- Seals the removable door of a wafer pod against a flat step in the door frame. The pod must pass a 1 mbar leak test.
- Door groove (datum: its centre line and its mouth): a loop 342 x 288 with 13 mm corner radii. It is 3.0 wide, 2.5 at its floor, and 2.7 deep, and a 0.2 bead on each side narrows the mouth to 2.6.
- Frame step: flat from 3 mm inside the centre line to 7 mm outside. With the door latched it lies 1.8 mm from the groove's mouth. Load on the door may add an estimated 0.65 mm; stops allow 0.6 mm less.
- Closing force: the latch can spare about 70 N for the whole loop.
- The door comes off at every load port, and the seal must stay in it. Staff renew it by hand, without glue.
- Clean nitrogen inside, traces of HF and chlorine, 20 to 25 °C, washing in water at 60 °C.
- Quantity: 30,000 a year.

With 70 N for a loop 1.24 m long, the seal may push back with no more than 0.56 N per centimetre. A solid cord at 1 N/cm would need 124 N, so I use a slanted lip that bends instead of being crushed; I estimate 13 N for the whole loop, to be tested.

The lip stands 3.3 mm out of the groove and leans outward. The step at 1.8 mm bends it by 1.5 mm. If the door gives by 0.65 mm, 0.85 mm of bend is left, so the lip still touches all round. It is only about 0.7 mm thick at its edge, which keeps it soft.

The foot is barbed: 3.6 mm across the barbs, in a groove 3.0 mm wide with a 2.6 mm mouth. It is pushed in by hand, and the beads hold it when the door is pulled away.

Thermoplastic elastomer is soft enough for this and can be injection moulded as one closed loop, so there is no joint to leak. The tool's parting line keeps off the lip's sealing face, where a flash line could open a path.

The model, in build123d:

```python
"""Door gasket. The loop is centred on the x axis, which points out of the pod through the door.
The groove's mouth lies at x = 148.8, and the lip stands out of it toward -x."""

from functools import cache
from build123d import *

SEAT = 147
DOOR_BACK = 150.5
GASKET, GROOVE_W, LIP_OUT, GASKET_SQUEEZE = (342, 288, 13), 3, 4, 1.5
GROOVE_MOUTH, GROOVE_FLOOR, GROOVE_BEAD = DOOR_BACK - 1.7, DOOR_BACK + 1, 0.2


def rings(*sections):
    """A straight-sided loft along x through rounded rectangles (x, (width, height, radius), growth)."""
    with BuildPart() as part:
        for x, (w, h, r), grow in sections:
            with BuildSketch(Plane.YZ.offset(x)):
                RectangleRounded(w + 2 * grow, h + 2 * grow, max(r + grow, 1))
        loft(ruled=True)
    return part.part


@cache
def make_gasket():
    """A loop with a foot whose barbs lie behind the beads of the door's groove, and a slanted lip that the frame bends."""
    neck, barb, top, tip = GROOVE_W / 2 - GROOVE_BEAD + 0.04, GROOVE_W / 2 + 0.3, GROOVE_MOUTH - 0.1, SEAT - GASKET_SQUEEZE
    flank = [(GROOVE_FLOOR, neck - 0.3), (GROOVE_MOUTH + 1.1, barb), (GROOVE_MOUTH + 0.6, neck), (top, neck)]
    with BuildPart() as part:
        add(rings(*[(x, GASKET, out) for x, out in flank], (tip, GASKET, LIP_OUT + 1.2)))
        add(rings(*[(x, GASKET, -out) for x, out in flank], (top - 0.2, GASKET, -0.3), (tip, GASKET, LIP_OUT)), mode=Mode.SUBTRACT)
    return part.part


result = make_gasket()
```
